Inside a robot's spring balancer, the lower end of the hollow piston rod needs something straight to slide on. That is this part; it stands fixed in the balancer's foot.

Take the floor of its hole in the foot as z = 0. The hole is 40 mm across and 25 deep. A screw head, 24 across, stands 10 mm up from that floor in the middle. The rod carries a PTFE-lined bush, 40 × 44 × 30, which wants an f7 shaft. The bush's lower end is at z = 34 with the rod in and 165 higher with it out. The rest of the rod's bore is 42, free up to z = 450.

Side forces are small, but the bush runs dry through millions of strokes, and damp air gets in. 2,000 a year.

A dry lined bush lasts only on a hard, smooth surface that doesn't rust, so the sliding length is ground and hard chromed. Strength is no issue. The body is S355 tube, turned on the centre, with a wall of 4 mm.

The tube is ground to 39.93. An f7 shaft of 40 measures 39.950 to 39.975, so there is room for 10 to 22 µm of chrome a side. The lowest 27 mm stays at 40.06 and is pressed into the foot's hole, which holds the tube upright without any screw.

The bore of 32 clears the 24 mm screw head that stands inside it. The tube is 312 long. At full stroke the bush's upper end reaches z = 229, so it never runs off. Above that the tube stands in the rod's 42 bore with 1 mm of air round it.

CAD program (CadQuery, mm):

```python
"""Guide tube. Here the floor of its hole in the foot lies at z = 108, not at 0."""

import cadquery as cq

PRESS = 0.06

PISTON_BUSH = (40, 44, 30)
GUIDE_D = PISTON_BUSH[0]
ROD_PLAY = 0.07  # ground off rod and guide tube, which are f7 for their ISO 3547 bushes once chromed

START, SEAT_END, END = 108, 135, 420
EDGE = 0.5  # every outer corner has a lead-in

seat_r = (GUIDE_D + PRESS) / 2
tube_r = (GUIDE_D - ROD_PLAY) / 2
bore_r = 32 / 2

result = (
    cq.Workplane("XZ")
    .polyline(
        [
            (seat_r - EDGE, START),
            (seat_r, START + EDGE),
            (seat_r, SEAT_END - (seat_r - tube_r)),
            (tube_r, SEAT_END),
            (tube_r, END - EDGE),
            (tube_r - EDGE, END),
            (bore_r + EDGE, END),
            (bore_r, END - EDGE),
            (bore_r, START + EDGE),
            (bore_r + EDGE, START),
        ]
    )
    .close()
    .revolve(360, (0, 0, 0), (0, 1, 0))
)
```
